This shaft carries the rotor of a four-pole, 1,500 rpm alternator, driven through a hub at one end and held by one ball bearing at the other. With x from the engine's flywheel housing face, it fits these bores: drive discs 50 mm (x -39.6 to -36.6), hub 60 (-36.6 to 62), pole core 65 (175 to 435), a laminate rectifier disc 55 (468 to 476), exciter armature 55 (515 to 560) and bearing 40 (580 to 603); the housing's end wall is at x = 611. Peak torque is 229 N m, the wound core weighs about 55 kg and its air gap is only 1 mm. The rotor is lowered upright into the stator, hanging from its drive end. 400 a year.

Torque is a small matter: beside the keyway about 53 mm of the section remains, and 16 × 229,000 / (π × 53³) is 8 MPa. Stiffness guards the 1 mm gap. As a 65 mm bar on a 630 mm span, the shaft sags about 0.015 mm under 55 kg.

I turn it from C45 bar. A 70 mm collar from x = 62 to 175 stops the hub on one side and the core on the other. Beyond the core the diameters fall from 65.08 to 62, 55.08, 50 and 40.01, so parts slide freely to their seats; only the laminate disc must be pressed across the exciter's seat, which has the same diameter. The core and exciter seats have 0.08 mm interference. The bearing seat is ground.

An 18 mm keyway, 7 deep, drives the hub. Circlip grooves hold the bearing and the laminate disc, which may loosen when hot. An M12 thread in the drive end takes a lifting eye.

CAD program (FreeCAD, mm):

```python
"""Rotor shaft."""

import FreeCAD as App
import Part
from FreeCAD import Vector

PX = Vector(1, 0, 0)
THIN_T = 1.52
PRESS = 0.04
DISC_DEPTH = 39.6
HUB_FACE = 2 * THIN_T - DISC_DEPTH
HUB_END = 62
HUB_BORE = 60
KEY_W = 18
KEY_L = 70
KEY_X = 12
KEY_SINK = 7
CORE_X = 175
CORE_L = 260
ROTOR_SEAT = 65
RECTIFIER_X = 468
RECTIFIER_T = 8
EXCITER_X = 515
EXCITER_L = 45
EXCITER_SEAT = 55
BEARING_X = 580
BEARING_BORE = 40
BEARING_W = 23
CIRCLIP_GROOVE_D = 37.5
CIRCLIP_GROOVE_W = 1.85
DISC_GROOVE_D = 52
DISC_GROOVE_W = 2.15
PILOT_D = 50
SHAFT_END = 607
EYE_THREAD, EYE_THREAD_L, EYE_DRILL, EYE_DRILL_L = 12, 24, 10.2, 34  # in the shaft's drive end, for the eye bolt that the rotor is lowered by
SHAFT_STEPS = (  # where each step begins, and its diameter
    (-DISC_DEPTH - 1, PILOT_D - 0.05), (HUB_FACE + 1, HUB_BORE + PRESS), (HUB_END, 70), (CORE_X, ROTOR_SEAT + 2 * PRESS), (CORE_X + CORE_L, ROTOR_SEAT - 3),
    (RECTIFIER_X, EXCITER_SEAT + 2 * PRESS), (EXCITER_X + EXCITER_L + 1, 50), (BEARING_X, BEARING_BORE + 0.012))


def turned(profile, start=0):
    """Revolves a profile of (place along the axis, radius) about the x axis, with its places counted from start."""
    points = [Vector(start + x, r, 0) for x, r in profile]
    return Part.Face(Part.makePolygon(points + points[:1])).revolve(Vector(0, 0, 0), PX, 360)


def slot(length, width, x, z, height):
    """A round-ended slot along x, with its middle at x and its floor at z."""
    r, half = width / 2, (length - width) / 2
    a, b = Vector(x - half, -r, z), Vector(x + half, -r, z)
    c, d = Vector(x + half, r, z), Vector(x - half, r, z)
    wire = Part.Wire([
        Part.LineSegment(a, b).toShape(),
        Part.Arc(b, Vector(x + half + r, 0, z), c).toShape(),
        Part.LineSegment(c, d).toShape(),
        Part.Arc(d, Vector(x - half - r, 0, z), a).toShape(),
    ])
    return Part.Face(wire).extrude(Vector(0, 0, height))


def shaft_profile():
    """The steps from end to end, each with a lead-in on the side that its part comes from."""
    (start, first), (_, last) = SHAFT_STEPS[0], SHAFT_STEPS[-1]
    profile = [(start, first / 2 - 0.5), (start + 0.5, first / 2)]
    for (_, before), (x, after) in zip(SHAFT_STEPS, SHAFT_STEPS[1:]):
        lead = min(1, abs(after - before) / 4)
        profile += [(x, before / 2), (x, after / 2 - lead), (x + lead, after / 2)] if after > before else [(x - lead, before / 2), (x, before / 2 - lead), (x, after / 2)]
    return profile + [(SHAFT_END - 0.5, last / 2), (SHAFT_END, last / 2 - 0.5)]


start, crest, core = SHAFT_STEPS[0][0], EYE_THREAD / 2, EYE_DRILL / 2
shaft = turned([(start, 0), *shaft_profile(), (SHAFT_END, 0)])
shaft = shaft.cut(turned([(0, 0), (0, crest), (EYE_THREAD_L, crest), (EYE_THREAD_L, core), (EYE_DRILL_L - 0.6 * core, core), (EYE_DRILL_L, 0)], start))
for x, root, width in ((BEARING_X + BEARING_W, CIRCLIP_GROOVE_D, CIRCLIP_GROOVE_W), (RECTIFIER_X + RECTIFIER_T, DISC_GROOVE_D, DISC_GROOVE_W)):
    shaft = shaft.cut(turned([(0, root / 2), (0, ROTOR_SEAT / 2), (width, ROTOR_SEAT / 2), (width, root / 2)], x))
key_floor = HUB_BORE / 2 - KEY_SINK
shaft = shaft.cut(slot(KEY_L, KEY_W, KEY_X, key_floor, HUB_BORE - key_floor))

result = shaft
Part.show(result)
```
